At each shoulder of a tray-carrying robot figure, an arm has to come off its cross tube and go back at the same angle, which takes 400 of these end pieces a year. The cross tube, 40 mm square, ends against the inner face, centred on the arm's axis; from that axis, the arm's own 10 mm flange on the outer side has M6 threads 28.5 mm before and behind and 13 mm above and below, a 6 mm dowel hole 24 mm below, and a 25 mm tube end that stands out by 4 mm. The screws are driven from the cross tube's side, and the joint takes a twist of 57 N m about the axis and 220 N acting 108 mm further out.

A flat plate of 8 mm mild steel is enough, laser-cut and welded to the cross tube's end. The 25.3 mm hole in its middle takes the standing tube end, so the arm hangs by it while the screws go in. The four 6.6 mm holes leave the 10 mm heads 3.5 mm clear of the cross tube.

The screws' friction carries the twist in normal use. Should they loosen, the dowel takes 57,000 / 24 = 2.4 kN, which is 50 MPa on 6 x 8 mm of plate, so the tray can't drop. Its hole is 5.97 mm, a press fit. It lies only 1 mm from the tube's face, where the weld would pull it, so it is drilled and reamed after welding.

The outline of 72 x 62 mm with 16 mm corners keeps about 4 mm of metal outside the holes.

The part in OpenSCAD (millimetres):

```openscad
// Shoulder flange.

$fn = 96;

eps = 0.01;

bolt = 6.6;  // clearance hole for M6
SHOULDER_FLANGE_T = 8;
FLANGE = [72, 62];
FLANGE_CORNER = 16;
FLANGE_GRID = [57, 26];
DOWEL_D = 6;
DOWEL_R = 24;
DOWEL_FIT = 0.03;
TUBE_PLAY = 0.3;
TUBE_D = 25;

// The corners of a hole pattern.
function grid(size, centre = [0, 0]) =
    [for (u = [1, -1], v = [-1, 1]) centre + [u * size[0] / 2, v * size[1] / 2]];

FLANGE_BOLTS = grid(FLANGE_GRID);

// Round holes through a plate.
module holes(diameter, places, thickness) {
    for (p = places)
        translate([p[0], p[1], -eps])
            cylinder(d = diameter, h = thickness + 2 * eps);
}

// A flat plate with round corners; drilled: [diameter, places] for each kind of hole.
module plate(size, corner, thickness, drilled) {
    difference() {
        linear_extrude(thickness)
            offset(r = corner)
                square([size[0] - 2 * corner, size[1] - 2 * corner], center = true);
        for (d = drilled)
            holes(d[0], d[1], thickness);
    }
}

dowel = DOWEL_D - DOWEL_FIT;

plate(FLANGE, FLANGE_CORNER, SHOULDER_FLANGE_T, [
    [TUBE_D + TUBE_PLAY, [[0, 0]]],
    [bolt, FLANGE_BOLTS],
    [dowel, [[0, -DOWEL_R]]]
]);
```
